Each track of a folding loading ramp has a side plate along both edges. Design that plate. Take the hinge axis as datum with the ramp standing upright: x outward, z up.

- Hinge: a 16 mm journal, 82 mm above the floor. The ramp swings 98.9° outward until its tip lies on the floor.
- Tread: 3 mm plate, x 14 to 17, z 18 to 432, welded between the side plates.
- A cross tie of 15 x 100 mm section passes through at (24.5, 122).
- One plate in four also has two 24 mm bosses welded on, at (-3, 68) and (4, 112).
- A rack wheel presses on the open track with up to 1.3 kN, up to 53 mm off the track's middle.
- Galvanised after welding. 640 a year.

The plate is the ramp's beam, so it stands on edge and should be as deep as the floor allows. I cut it from 4 mm S355 by laser, which makes the tapering outline and the openings together.

Its outer edge becomes the underside. At x = 44 and z = 248, it comes down to about 0.2 mm above the floor, and from there it tapers toward the tip. The inner edge lies at x = -16, which leaves 1 mm beside the lower boss.

The wheel runs off the track's middle, so the nearer plate takes up to two thirds of its load, about 870 N. The weak place is at z = 339, where the plate is only 32 mm deep. With the wheel there, the moment is 870 x 339 x 93 / 432 = 63,500 N·mm, and 63,500 / 691 mm³ = 92 MPa even without the tread's help.

The hinge hole is 16.6 mm, so the ramp still swings after zinc. The tie's window has 0.2 mm of room all round. There are also two 6 mm holes.

The part in build123d (millimetres):

```python
"""Ramp cheek. The window takes the tie, the hole the hinge's sleeve."""

from build123d import *

TIE = (15, 100, 1.5)
CHEEK_T = 4
TREAD_T = 3
TREAD_X = 14
UNDER_X = TREAD_X + TREAD_T
CHEEK = [(-16, -16), (16, -16), (22, 16), (44, 64), (44, 248), (25, 339), (UNDER_X, 339), (UNDER_X, 418), (8, 418), (-10, 395), (-16, 330)]
CHEEK_HOLES = [(6, z, 6) for z in (181, 247)]
TIE_Z = 122
HINGE_SLEEVE = (16, 14, 24, 3)


def outline(points, r=0, holes=()):
    """A flat shape through the points, with round corners and holes (x, y, diameter)."""
    turns = sum(a[0] * b[1] - b[0] * a[1] for a, b in zip(points, [*points[1:], points[0]]))
    with BuildSketch() as s:
        Polygon(*(points if turns > 0 else points[::-1]), align=None)
        if r:
            fillet(s.vertices(), r)
        for x, y, d in holes:
            with Locations((x, y)):
                Circle(d / 2, mode=Mode.SUBTRACT)
    return s.sketch


with BuildPart() as p:
    with BuildSketch(Plane.XZ):
        add(outline(CHEEK, 3, [(0, 0, HINGE_SLEEVE[0] + 0.6), *CHEEK_HOLES]))
        with Locations((UNDER_X + TIE[0] / 2, TIE_Z)):
            RectangleRounded(TIE[0] + 0.4, TIE[1] + 0.4, 1.5, mode=Mode.SUBTRACT)
    extrude(amount=CHEEK_T / 2, both=True)

result = p.part
```
